- Sheds heat from a drone's motor plate into the rotor's downwash, and closes the bolted stack that holds the motor pod on its arm.
- Sits flat on top of the plate. Four M5 bolts come up through it at ±18 mm along the arm and ±30.5 mm across, and reach 26 mm above the plate.
- The bolts share a moment of 37 N m about the crosswise axis and an upward pull of 420 N.
- The motor's bell, 122 mm in diameter, turns on an upright axis 89 mm from the centre of the bolts, along the arm. It starts 12 mm above the plate.
- Room: 43 mm to each side of the centre of the bolts. Away from the motor the pod's shell, which stands 2 mm above the plate there, rounds in: 27 mm from that centre it leaves only 36 mm to each side.
- Rain, soot, up to 55 °C. 900 a year.

The bolts have to end here, so the fins and the nut become one piece. It is an extrusion in 6063, which conducts well and fills thin fins: 71 mm wide, 23 mm high, sawn to 54 mm. Six slots, 5.5 mm wide and 15 mm deep, leave four 2 mm fins and add about 80 cm² of surface over a plain block.

The outer ribs stay 10 mm thick, because the bolts run up through them. Each hole is clear for 9 mm and then threaded M5 for the remaining 14 mm. The moment loads each bolt of a pair with 37 / 0.036 / 2 = 514 N and the pull adds 105 N, little for that thread. The price of the 54 mm length is a gap of only 1 mm to the turning bell, which has to be checked at assembly.

CAD program (CadQuery, mm):

```python
"""Heat sink. It cools the motor plate in the downwash, and is the nut of the pod's four bolts."""

from math import radians, tan
import cadquery as cq

SIDES = (-1, 1)
CLAMP_L = 54
CLAMP_HALF = 35.5
CLAMP_BOLTS = [(x, y * 30.5) for x in (-18, 18) for y in SIDES]
SINK_H, SINK_RIB, SINK_FIN, SINK_DEEP, SINK_THREAD = 23, 10, 2, 15, 14
THREAD_D = 5
CLEAR_D = 5.5


def hole_shape():
    """What a hole takes away. Its depth is that of the full diameter."""
    r, mouth, depth = THREAD_D / 2, CLEAR_D / 2, SINK_H - SINK_THREAD
    side = [
        (0, -1),
        (mouth, -1),
        (mouth, depth),
        (r, depth + (mouth - r) * tan(radians(31))),
        (r, SINK_H + 2),
        (0, SINK_H + 2),
    ]
    return cq.Workplane("XZ").polyline(side).close().revolve(360, (0, 0), (0, 1))


gap = (CLAMP_HALF - 1.5 * SINK_RIB - 2 * SINK_FIN) / 3
slots = (
    cq.Workplane("YZ")
    .pushPoints([(j * (SINK_RIB / 2 + gap / 2 + k * (gap + SINK_FIN)), SINK_H) for j in SIDES for k in range(3)])
    .slot2D(2 * SINK_DEEP, gap, 90)
    .extrude(CLAMP_L, both=True)
)

sink = (
    cq.Workplane("XY")
    .box(CLAMP_L, 2 * CLAMP_HALF, SINK_H, centered=(True, True, False))
    .edges("|X and >Z")
    .fillet(5)
    .cut(slots)
)
for x, y in CLAMP_BOLTS:
    sink = sink.cut(hole_shape().translate((x, y, 0)))

result = sink
```
